The rating and wiring text of a cabinet servo drive goes on the flat left wall of its plastic case, and has to stay readable for the drive's life. Measured from the wall's lower front corner, the wall runs 130 mm back. Ventilation slots take up the front 56.5 mm, and more slots start 129 mm above the lower edge; none may be covered, because the drive cools by rising air. The wall gets warm, perhaps 70 °C, and is handled when the drive is hung on its panel. 20,000 are needed a year.

The free area is 73.5 mm deep and 129 mm high. I take a label 53 × 94 mm, which leaves easy margins for placing by hand. Centred 95 mm back and 78.5 mm up, it stays 3.5 mm under the upper slots, 12 mm behind the front ones and 8.5 mm from the rear edge.

Polyester film 0.1 mm thick keeps its size at 70 °C and holds print, where paper would scuff and lift. It is die-cut from printed, self-adhesive stock. The corners have a 1 mm radius, since a sharp corner is the first to peel when hands slide along the wall.

The model, in CadQuery:

```python
"""Side label. The origin is the middle of its printed face, 95 back and 78.5 up from the wall's lower front corner; X runs back, Y up and Z into the wall."""

import cadquery as cq

LABEL_T = 0.1
SIDE_LABEL = (53, 94)

result = (
    cq.Workplane("XY")
    .rect(*SIDE_LABEL)
    .extrude(LABEL_T)
    .edges("|Z")
    .fillet(1)
)
```
